- Backs the seam along the leading edge of a drone's right wing, where the upper and lower skins meet edge to edge.
- Datum: leading edge at the root. Over 1238 mm of span it sweeps back: 0 at 328 out, 4 at 568, 15 at 778, 40 at 1028, 80 at 1238. The chord falls from 300 to 220 mm.
- Both skins are 1.0 mm ASA, formed to the wing's section, and are glued on with a 0.15 mm glue line.
- The ribs begin 8.4 mm behind the leading edge.
- It must support the nose against knocks and keep the seam closed in flight.
- The skins lengthen and shorten with temperature, from -20 to 70 °C; it must not fight them.
- Weight counts. 150 a year.

Two 1 mm edges that meet at the nose have almost no area for glue, so the strip must give each skin a surface of its own. I fill the nose back to 8 mm, just ahead of the ribs. Even at the tip, the lower skin then has about 8 mm of glue.

Rigid foam is light and supports the nose along its whole length. It is also soft enough to stretch with the ASA instead of holding it back.

The section shrinks and the edge curves along the span, so sawn strip wouldn't fit. I press it in a two-part mould that parts on the chord plane. The back face has a 0.3 mm ridge on that line, which slopes both halves so that the strip leaves the mould. It ends flush with the skins, 0.15 mm inside the 1238 mm span at root and tip.

The model, in build123d:

```python
"""Right nose strip. x runs out along the span, y forward and z up; the leading edge at the root lies at x = 122, y = 0, z = 0."""

import math
from bisect import bisect
from functools import cache
from build123d import *

BOND = 0.15  # glue line at a skin
ROOT_X = 122
PANEL_END = 1360
HINGE_Y, TRAIL_Y = -222, -300
LEADING = [(ROOT_X, 0), (450, 0), (690, -4), (900, -15), (1150, -40), (PANEL_END, -80)]
THICK = {1: 0.085, -1: 0.045}  # crown above and below the chord, as a share of it
AT_HINGE = {1: 14, -1: 5}
SKIN = 1.0
NOSE_BACK, NOSE_RIDGE = 8, 0.3


def blend(rows, at):
    """The row at that station, on smooth curves through the rows that never overshoot them."""
    rates = [[(v - u) / (b[0] - a[0]) for u, v in zip(a, b)] for a, b in zip(rows, rows[1:])]
    slopes = [rates[0], *([2 * p * q / (p + q) if p * q > 0 else 0 for p, q in zip(a, b)] for a, b in zip(rates, rates[1:])), rates[-1]]
    k = min(max(bisect([r[0] for r in rows], at) - 1, 0), len(rows) - 2)
    h = rows[k + 1][0] - rows[k][0]
    t = (at - rows[k][0]) / h
    return [(1 + 2 * t) * (1 - t) ** 2 * a + t * (1 - t) ** 2 * h * p + t * t * (3 - 2 * t) * b + t * t * (t - 1) * h * q for a, b, p, q in zip(rows[k], rows[k + 1], slopes[k], slopes[k + 1])][1:]


def spaced(start, end, count):
    return [start + (end - start) * k / (count - 1) for k in range(count)]


def curve(points):
    """A spline with even parameters, so that the sections of a loft match point for point."""
    return Edge.make_spline([Vector(p) for p in points], parameters=list(range(len(points))))


def closed(*runs):
    """A closed wire: a spline through each run of points, and lines from run to run."""
    edges = []
    for run, after in zip(runs, runs[1:] + runs[:1]):
        if len(run) > 1:
            edges.append(curve(run))
        if (Vector(run[-1]) - Vector(after[0])).length > 1e-6:
            edges.append(Edge.make_line(run[-1], after[0]))
    return Wire(edges)


def foil(s):
    """Half thickness of a four-digit aerofoil at share s of its chord; 1 at the crown."""
    return 2.969 * math.sqrt(s) - 1.26 * s - 3.516 * s**2 + 2.843 * s**3 - 1.015 * s**4


def flank(lead, hinge, trail, thick, at_hinge, depth=0.0, stop=None, count=15):
    """(y, height) along one side of an aerofoil from its nose to the hinge line or to stop, that deep under the skin."""
    chord = lead - trail
    knee = (lead - hinge) / chord

    def point(u):
        s = u * u
        return Vector(lead - s * chord, math.copysign(thick * chord * foil(s), u) + (at_hinge - thick * chord * foil(knee)) * (s / knee) ** 2)

    last = hinge if stop is None else stop
    points = []
    for u in spaced(0, math.sqrt((lead - last) / chord), count):
        way = (point(u + 1e-4) - point(u - 1e-4)).normalized()
        points.append(point(u) + Vector(-way.Y, way.X) * depth)
    points[-1] += way * ((last - points[-1].X) / way.X)
    return [(p.X, p.Y if k else 0) for k, p in enumerate(points)]


def wing_flank(x, side, depth=0.0, stop=None):
    """Points of the wing's upper (1) or lower (-1) side at station x."""
    return [Vector(x, y, side * z) for y, z in flank(blend(LEADING, x)[0], HINGE_Y, TRAIL_Y, THICK[side], AT_HINGE[side], depth, stop)]


WING_PANEL = (wing_flank, ROOT_X + BOND, PANEL_END - BOND, HINGE_Y)


def nose_backing(flank_at, start, end, hinge, wall, past=0.0):
    """Both skins are bonded onto it along the leading edge"""
    wires = []
    for x in spaced(start - past, end + past, max(round((end - start) / 70), 2)):
        back = flank_at(x, 1)[0].Y - NOSE_BACK
        upper, lower = (flank_at(x, side, wall + BOND, back)[::2] for side in (1, -1))
        wires.append(closed(upper, [Vector(x, back - NOSE_RIDGE, 0)], lower[::-1]))
    with BuildPart() as strip:
        add(Solid.make_loft(wires))
    return strip.part


@cache
def make_right_nose_strip():
    return nose_backing(*WING_PANEL, SKIN)


result = make_right_nose_strip()
```
